We need the floor of an outdoor robot's welded steel body. Datum: middle of its underside, x along, y across.

- Side walls, inner faces at y ±228, are welded to its long edges.
- At x ±326 the body turns up at 45°. There the walls have flanges reaching in to y ±206. An end cover seals on 16 mm foam tape, with four M4 screws at y ±55 and ±165, 15 mm up the slope.
- Two upright partitions, 1.5 mm thick, stand with their inner faces at x ±61. Each has two 20 mm wide tabs at y ±120.
- M5 studs at (±35, ±185) hold a 6.5 kg battery. M4 studs at (±98.5, 0) and (±301.5, 0) hold two hot resistors, and one at (0, 200) a cable clip.

Water that gets in must be able to leave from both end bays. 200 a year.

The floor must locate the partitions, hold studs and close the lower edge of both end covers. I cut it by laser from 1.5 mm DC01, which folds easily and welds to the steel walls. A 2 mm sheet would add about 1.3 kg.

The flat part is 456 mm wide and fills the space between the walls. At each end a 30 mm lip folds up at 45°. It is only 411 mm wide, so it passes between the wall flanges with 0.5 mm a side. The lip gives the tape a flat seat and has four 6 mm holes for closed rivet nuts.

The partition slots measure 20.3 x 1.8 mm, so the tabs drop in and set the position before welding. Stud holes are 5 and 4 mm, for press-in studs. An 8 mm hole near the wall in each end bay, at (150, 170) and (-150, -170), takes a one-way drain.

The model, in FreeCAD:

```python
"""Floor pan. z = 0 is the ground, 108 below the middle of the floor's underside; x and y are as in the brief."""

import math
import FreeCAD as App
import Part
from FreeCAD import Vector

RIVET_HOLE = 6
SIDES = (-1, 1)
HALF_W = 230
FLOOR_Z = 108
NOSE_X = 382
NOSE_LOW = 164
CHIN = math.radians(45)  # lower slope
WALL_T = 2  # sheet of the side walls; every bend has one thickness of radius
FLANGE_W = 24
INSIDE = HALF_W - WALL_T
KEEL_X = NOSE_X - (NOSE_LOW - FLOOR_Z) / math.tan(CHIN)
FLOOR_T, FLOOR_LIP = 1.5, 30
BULKHEAD_X = 61
BULKHEAD_T = 1.5
TAB_Y, TAB_W, TAB_PLAY = 120, 20, 0.3
WALL_Y = 212
DRAIN_AT, DRAIN_HOLE = (150, 170), 8  # one in each end bay
FOAM_W = 16
SEAM = 0.5
COVER_CHIN = 72
CHIN_SCREW_Y = (-165, -55, 55, 165)
STRAP_X = 35
STRAP_STUD_Y = 185
RESISTOR_X = 200
RESISTOR_EARS = 203
CLIP_REACH = 8


def square(pitch):
    """The four places of a rectangular hole pattern."""
    return [(a * pitch[0] / 2, b * pitch[1] / 2) for a in SIDES for b in SIDES]


def bend(sheet, z, radius):
    """Round the sheet's two long corners at height z."""
    edges = [e for e in sheet.Edges if abs(e.CenterOfMass.y) < 1e-4 and abs(e.CenterOfMass.z - z) < 1e-4]
    return sheet.makeFillet(radius, edges)


def floor_hole(x, y, diameter):
    return Part.makeCylinder(diameter / 2, FLOOR_T, Vector(x, y, FLOOR_Z))


STRAP_STUDS = square((2 * STRAP_X, 2 * STRAP_STUD_Y))
RESISTOR_STUDS = [(a * (RESISTOR_X + b * RESISTOR_EARS / 2), 0) for a in SIDES for b in SIDES]
DRAINS = [(side * DRAIN_AT[0], side * DRAIN_AT[1]) for side in SIDES]
SUPPLY_D = 8
FLOOR_CLIP_STUD = (0, WALL_Y - SUPPLY_D / 2 - CLIP_REACH)

lip = (KEEL_X + FLOOR_LIP * math.cos(CHIN), FLOOR_Z + FLOOR_LIP * math.sin(CHIN))
notch_x = KEEL_X - FLOOR_T
half_length = HALF_W - FLANGE_W - SEAM  # the lips lie between the walls' flanges

section = [
    (KEEL_X, FLOOR_Z),
    lip,
    (lip[0] - FLOOR_T * math.sin(CHIN), lip[1] + FLOOR_T * math.cos(CHIN)),
    (KEEL_X - FLOOR_T * math.tan(CHIN / 2), FLOOR_Z + FLOOR_T),
]
section += [(-x, z) for x, z in reversed(section)]
points = [Vector(x, -half_length, z) for x, z in section]
pan = Part.Face(Part.makePolygon(points + points[:1])).extrude(Vector(0, 2 * half_length, 0))
pan = bend(pan, FLOOR_Z, 2 * FLOOR_T)
pan = bend(pan, FLOOR_Z + FLOOR_T, FLOOR_T)

floor = Part.makeBox(2 * notch_x, 2 * INSIDE, FLOOR_T, Vector(-notch_x, -INSIDE, FLOOR_Z))
pan = pan.fuse(floor).removeSplitter()

holes = []
slot_x, slot_y = BULKHEAD_T + TAB_PLAY, TAB_W + TAB_PLAY
for x, y in square((2 * BULKHEAD_X + BULKHEAD_T, 2 * TAB_Y)):
    holes.append(Part.makeBox(slot_x, slot_y, FLOOR_T, Vector(x - slot_x / 2, y - slot_y / 2, FLOOR_Z)))
holes += [floor_hole(x, y, 5) for x, y in STRAP_STUDS]
holes += [floor_hole(x, y, 4) for x, y in [FLOOR_CLIP_STUD, *RESISTOR_STUDS]]
holes += [floor_hole(x, y, DRAIN_HOLE) for x, y in DRAINS]

screw_way = COVER_CHIN - FOAM_W / 2  # down the lower slope from the nose
screw_x = NOSE_X - screw_way * math.cos(CHIN)
screw_z = NOSE_LOW - screw_way * math.sin(CHIN)
for side in SIDES:
    out = Vector(side * math.sin(CHIN), 0, -math.cos(CHIN))
    for y in CHIN_SCREW_Y:
        start = Vector(side * screw_x, y, screw_z) + out * FLOOR_T
        holes.append(Part.makeCylinder(RIVET_HOLE / 2, 3 * FLOOR_T, start, out * -1))

result = pan.cut(holes)
Part.show(result)
```
